- Four of these join the front and rear rails of a packaging machine's frame: left and right, at the bottom and at the top. A single part for all four places is wanted.
- The long rails' inner edges are 454 mm apart.
- Datum: mid-length, the outer side face, and the frame's lower face (upper face for the top pair).
- Side skins have M6 studs with 7.5 mm flanges, 23 mm from that lower or upper face. They stand 195 mm ahead of the middle, and 60 and 195 mm behind it, on both sides of the machine.
- The table's feet lie along the top pair, with M8 bolts at ±150 mm, 31 mm in.
- Table, lid and linkage weigh about 90 kg; at the rear bolts two springs add 420 N each: 880/4 + 420 = 640 N. The vacuum's force stays between lid and table.
- 2,400 a year, for damp rooms.

Four places and one part number: that decides the holes. The skin's middle stud is 60 mm behind centre, and a rail changes ends between left and right or bottom and top. So I drill stud holes at both +60 and −60 mm, besides ±195 mm, and one stays empty. The bottom pair also carries the table's two 9 mm bolt holes unused.

The section is 40 × 40 × 4 mm angle in S235, sawn to 454 mm to fit between the long rails, then welded and powder coated. Round each stud hole a 14 mm spot on the inner face is masked: the skin's 12 mm washer bears there on bare steel and earths the skin, which on the right carries the mains switch. Once the skin's nuts are tight, the empty hole's spot and the bare rims round the washers are painted against the damp. One leg backs the skin; the other is the ledge on which the table stands.

With the ends as supports, a rear bolt's 640 N acts 77 mm from the nearer one. Even at a stud hole that gives at most 640 × 77 / 1,360 mm³ = 36 MPa, so the load would allow a lighter section.

Stud holes of 8.5 mm swallow the 7.5 mm flanges and let the skin lie flat.

The part in build123d (millimetres):

```python
"""Side rail."""

from build123d import *

CABINET_W, CABINET_FRONT = 950, -270
SKIN = 1
BAND_DEPTH = 2
ANGLE, ANGLE_T = 40, 4
FRAME_X, FRAME_Y = CABINET_W / 2 - SKIN, -CABINET_FRONT - SKIN - BAND_DEPTH
SIDE_RAIL = 2 * (FRAME_Y - ANGLE)
RAIL_GAUGE = 23  # line of the holes in a rail's upright leg
SIDE_STUD_YS = (-195, 60, 195)
STUD_HOLE_D = 8.5
TABLE_BOLT_X = 443
TABLE_BOLT_Y = 150
M3, M4, M5, M6, M8, M10, M10_FINE = (3, 0.5), (4, 0.7), (5, 0.8), (6, 1), (8, 1.25), (10, 1.5), (10, 1)  # ISO 261
CLEARANCE = {M3: 3.2, M4: 4.5, M5: 5.5, M6: 6.6, M8: 9, M10: 11, M10_FINE: 10.5}  # ISO 273
RIGHT = (1, 0, 0)
LEFT = (-1, 0, 0)
REAR = (0, 1, 0)
UP = (0, 0, 1)
ON_BASE = (Align.CENTER, Align.CENTER, Align.MIN)
CUT = Mode.SUBTRACT
BOTH = (-1, 1)


def at(origin, up=UP, right=None):
    """A place whose z points along up and whose x points along right."""
    return Location(Plane(origin, x_dir=right or (REAR if tuple(up) in (RIGHT, LEFT) else RIGHT), z_dir=up))


def boss(diameter, length, starts=((0, 0, 0),), way=UP, mode=Mode.ADD):
    """Cylinders from each start along way."""
    with Locations(*(at(start, way) for start in starts)):
        Cylinder(diameter / 2, length, align=ON_BASE, mode=mode)


def drill(diameter, depth, starts=((0, 0, 0),), way=UP):
    boss(diameter, depth, starts, way, CUT)


def profile(points, plane=Plane.XY):
    """A closed outline; a third number rounds that corner."""
    with BuildSketch(plane) as outline:
        flat = [p[:2] for p in points]
        clockwise = sum((b[0] - a[0]) * (b[1] + a[1]) for a, b in zip(flat, flat[1:] + flat[:1])) > 0
        Polygon(*(flat[::-1] if clockwise else flat), align=None)
        for x, y, radius in (p for p in points if len(p) == 3):
            fillet(outline.vertices().sort_by_distance((x, y, 0))[0], radius)
    return outline.sketch


def angle_bar(length):
    """An equal angle along x, its legs toward +y and +z."""
    with BuildPart() as part:
        section = profile([(0, 0), (ANGLE, 0), (ANGLE, ANGLE_T), (ANGLE_T, ANGLE_T), (ANGLE_T, ANGLE), (0, ANGLE)], Plane.YZ)
        extrude(section, length / 2, both=True)
    return part.part


with BuildPart() as part:
    add(angle_bar(SIDE_RAIL))
    drill(STUD_HOLE_D, ANGLE_T, [(y, 0, RAIL_GAUGE) for y in {s * y for y in SIDE_STUD_YS for s in BOTH}], REAR)
    drill(CLEARANCE[M8], ANGLE_T, [(s * TABLE_BOLT_Y, FRAME_X - TABLE_BOLT_X) for s in BOTH])

result = part.part
```
